Design the shaft of a 3 kW servo motor. Stations are in mm from the mounting face, positive to the rear.

- Output: 24 k6 x 50, from -50 to 0, with an 8 x 7 x 40 key.
- Lip seal for a 35 mm shaft, 4 to 11, fitted from the front.
- Front bearing 35 x 17, from 20 to 37; a spring pushes it rearward.
- Rotor packs, 28 mm bore with 4 mm keyways, 50 to 114, with a 5 mm plate at each end.
- Brake hub, 129 to 165, with a 6 x 6 x 22 key; 20 mm bore to 161.5, then 18 mm. Its rear end is the rear bearing's forward stop.
- Rear bearing 17 x 12, from 165 to 177, held by shim and circlip.
- Encoder: taper 8 mm across, 1 in 3, mouth at 181; M4 screw.
- Loads: 30 N m; 1,070 N radial at -25; 214 N axial; 3,500 rpm.
- 6,000 a year.

At 1,070 N the bending where the 24 mm end meets its shoulder is 1,070 × 25 / 1,357 = 20 MPa, and 30 N m adds 11 MPa of shear. Plain C45 is ample, and it can be induction hardened where the seal runs.

The diameters fall both ways from a 42 mm collar at 37 to 45. The front bearing comes on from the tip, and packs, hub and rear bearing from the rear. The collar stops both the front bearing and the rotor's front plate.

The packs press on with 0.04 mm of interference and the hub with 0.03 mm. The last stretch of each seat is 0.02 mm under size, so a pack or hub finds its key over 6 mm before the press fit grips.

The seal's track is 34.95 mm, with a 30° lead-in that opens the lip gently. All three keyways lie in one line and are milled in one set-up. The 24 mm end, bearing seats, press seats and track are ground. Centres at both ends carry the shaft for this, so that the seats run true to each other. A plain tip would give no hold, so it has a 60° centre, 12.2 mm across, with the M8 thread usual in a 24 mm end; 3.8 mm of steel stays between it and the keyway. At the rear a centre ground to the encoder's 1 in 3 taper fits the taper itself, where a 60° point would bear on its rim alone and bruise it.

CAD program (build123d, mm):

```python
"""Shaft."""

from functools import cache
from math import radians, tan
from build123d import *

SPRING_AT = 17
FRONT_BEARING_AT = 20
STACK_AT = 50
BRAKE_AT = 129
REAR_BEARING_AT = 165
LEAD = 0.5  # lead-in chamfers
SHAFT_D, SHAFT_L = 24, 50
KEY, KEY_DEEP, KEY_AT = (8, 7, 40), 4, -25
SHOULDER_D, TRACK_PLAY, SEAL_LEAD, SEAL_LEAD_L = 35, 0.05, 1.5, 2.6  # the track of the seal, h11, with the 30 degree lead-in of ISO 6194
FRONT_BEARING, REAR_BEARING = (35, 72, 17, 46.9), (17, 40, 12, 24.4)  # 6207 and 6203: bore, outside, width, inner ring
COLLAR_D, ROTOR_SEAT, BRAKE_SEAT, SHAFT_END_AT = 42, 28, 20, 181
BRAKE_KEY, BRAKE_KEY_DEEP, BRAKE_KEY_AT = (6, 6, 22), 3.5, 144  # DIN 6885 A
ROTOR_KEY = (4, 4, 63)
ROTOR_KEY_DEEP = 2.5
SHIM_T = 0.3  # picked from 0.1 to 0.6, so that the rear bearing has no end play and the brake keeps its gap
SHAFT_CLIP, BORE_CLIP = (16.2, 1, 1.1), (42.5, 1.75, 1.85)  # DIN 471 17 and DIN 472 40: groove, thickness, groove's width
TAPER_D, TAPER_L, TAPER_END = 8, 7.5, 5.5  # 1 in 3, for the encoder; a centre of the same taper carries this end for grinding
SEAT_FIT, PRESS, HUB_PRESS = 0.01, 0.04, 0.03  # k5 and H7 at bearings; interference of the rotor packs and of the brake hub
SLIP, SLIP_L = 0.02, 6  # packs and hub slide this far onto their keys before their fit grips
SHEET = 0.5
SHEETS = 128
STACK_L = SHEET * SHEETS
PLATE_T = 5
THREADS = {2.5: (0.45, 2.05, 2.9), 3: (0.5, 2.5, 3.4), 4: (0.7, 3.3, 4.5), 8: (1.25, 6.8, 9)}
TAPER_TAP = (4, 19, 22)
TIP_TAP = (8, 19, 25)
CENTRE_D, CENTRE_RELIEF, CENTRE_DEEP, CENTRE_ANGLE = 12.2, 8.4, 6, 60  # carries the tip for grinding; the relief keeps the thread clear of the cone
DRILL_POINT = 140


def slope(angle):
    return tan(radians(angle))


def figure(corners, plane=Plane.XY):
    """A closed sketch through corners (a, b) or (a, b, radius)."""
    with BuildSketch(plane) as sketch:
        with BuildLine():
            FilletPolyline(*[c[:2] for c in corners], radius=[c[2] if len(c) > 2 else 0 for c in corners], close=True)
        make_face()
    return sketch.sketch


def section(corners):
    """The half section (r, z) of a round piece."""
    return figure(corners, Plane.XZ)


def ring_section(inner, outer, z0, z1, edge=0):
    if not edge:
        return section([(inner, z0), (outer, z0), (outer, z1), (inner, z1)])
    return section([(inner + edge, z0), (outer - edge, z0), (outer, z0 + edge), (outer, z1 - edge), (outer - edge, z1), (inner + edge, z1), (inner, z1 - edge), (inner, z0 + edge)])


@cache
def blind_hole(d, depth, thread=0, thread_depth=0):
    """A drilled hole with its point, going down from the origin; tapped if a thread is given."""
    mouth = [(thread / 2, 0), (thread / 2, -thread_depth), (d / 2, -thread_depth)] if thread else [(d / 2, 0)]
    with BuildPart() as hole:
        revolve(section([(0, 0), *mouth, (d / 2, -depth), (0, -depth - d / 2 / slope(DRILL_POINT / 2))]), Axis.Z)
    return hole.part


def tapped_hole(size, thread_depth, depth):
    return blind_hole(THREADS[size][1], depth, size, thread_depth)


SHIM_AT = REAR_BEARING_AT + REAR_BEARING[2]
CLIP_AT = SHIM_AT + SHIM_T
SHAFT_GROOVE, BORE_GROOVE = [(CLIP_AT + thickness - width, CLIP_AT + thickness) for _, thickness, width in (SHAFT_CLIP, BORE_CLIP)]
FRONT_PLATE_AT = STACK_AT - PLATE_T
REAR_PLATE_AT = STACK_AT + STACK_L
ROTOR_KEY_AT = REAR_PLATE_AT - ROTOR_KEY[2] / 2
ROTOR_GRIP_AT, HUB_GRIP_AT, HUB_BORE_AT = REAR_PLATE_AT - SLIP_L, BRAKE_KEY_AT + BRAKE_KEY[2] / 2 - SLIP_L, REAR_BEARING_AT - 4  # where the two press seats and the hub's seat end
KEYWAYS = [(key, d / 2 - deep, d / 2, z) for key, d, deep, z in ((KEY, SHAFT_D, KEY_DEEP, KEY_AT), (ROTOR_KEY, ROTOR_SEAT, ROTOR_KEY_DEEP, ROTOR_KEY_AT), (BRAKE_KEY, BRAKE_SEAT, BRAKE_KEY_DEEP, BRAKE_KEY_AT))]
SHAFT_STEPS = [(SHAFT_D + SEAT_FIT, 0), (SHOULDER_D - TRACK_PLAY, SPRING_AT), (FRONT_BEARING[0] + SEAT_FIT, FRONT_BEARING_AT + FRONT_BEARING[2]), (COLLAR_D, FRONT_PLATE_AT),
               (ROTOR_SEAT + PRESS, ROTOR_GRIP_AT), (ROTOR_SEAT - SLIP, REAR_PLATE_AT + PLATE_T + 1), (ROTOR_SEAT - 2, BRAKE_AT),
               (BRAKE_SEAT + HUB_PRESS, HUB_GRIP_AT), (BRAKE_SEAT - SLIP, HUB_BORE_AT), (REAR_BEARING[0] + SEAT_FIT, SHAFT_END_AT)]


def shaft_profile():
    """The shaft's steps as (r, z), each with a lead-in on its outer corner; a small step is all lead-in."""
    points = []
    for (before, z), (after, _) in zip([(0, -SHAFT_L), *SHAFT_STEPS], [*SHAFT_STEPS, (0, None)]):
        r0, r1, (across, along) = before / 2, after / 2, (SEAL_LEAD, SEAL_LEAD_L) if z == 0 else (LEAD, LEAD)
        if abs(r1 - r0) < LEAD:
            points += [(r0, z), (r1, z + LEAD)] if r1 > r0 else [(r0, z - LEAD), (r1, z)]
        else:
            points += [(r0, z), (r1 - across, z), (r1, z + along)] if r1 > r0 else [(r0, z - along), (r0 - across, z), (r1, z)]
    return points[1:-1]


with BuildPart() as shaft:
    revolve(section([(0, -SHAFT_L), *shaft_profile(), (0, SHAFT_END_AT)]), Axis.Z)
    revolve(ring_section(SHAFT_CLIP[0] / 2, COLLAR_D, *SHAFT_GROOVE), Axis.Z, mode=Mode.SUBTRACT)
    revolve(section([(0, SHAFT_END_AT), (TAPER_D / 2, SHAFT_END_AT), (TAPER_END / 2, SHAFT_END_AT - TAPER_L), (TAPER_END / 2, SHAFT_END_AT - TAPER_L - 1), (0, SHAFT_END_AT - TAPER_L - 1)]), Axis.Z, mode=Mode.SUBTRACT)
    with Locations((0, 0, SHAFT_END_AT)):
        add(tapped_hole(*TAPER_TAP), mode=Mode.SUBTRACT)
    # centre and thread in the tip
    cone_end = (CENTRE_D - CENTRE_RELIEF) / 2 / slope(CENTRE_ANGLE / 2) - SHAFT_L
    revolve(section([(0, -SHAFT_L), (CENTRE_D / 2, -SHAFT_L), (CENTRE_RELIEF / 2, cone_end), (CENTRE_RELIEF / 2, CENTRE_DEEP - SHAFT_L), (0, CENTRE_DEEP - SHAFT_L)]), Axis.Z, mode=Mode.SUBTRACT)
    with Locations(Location((0, 0, -SHAFT_L), (180, 0, 0))):
        add(tapped_hole(*TIP_TAP), mode=Mode.SUBTRACT)
    for (width, _, length), floor, _, at in KEYWAYS:
        with BuildSketch(Plane.YZ.offset(floor)):
            with Locations((0, at)):
                SlotOverall(length, width, rotation=90)
        extrude(amount=width, mode=Mode.SUBTRACT)

result = shaft.part
```
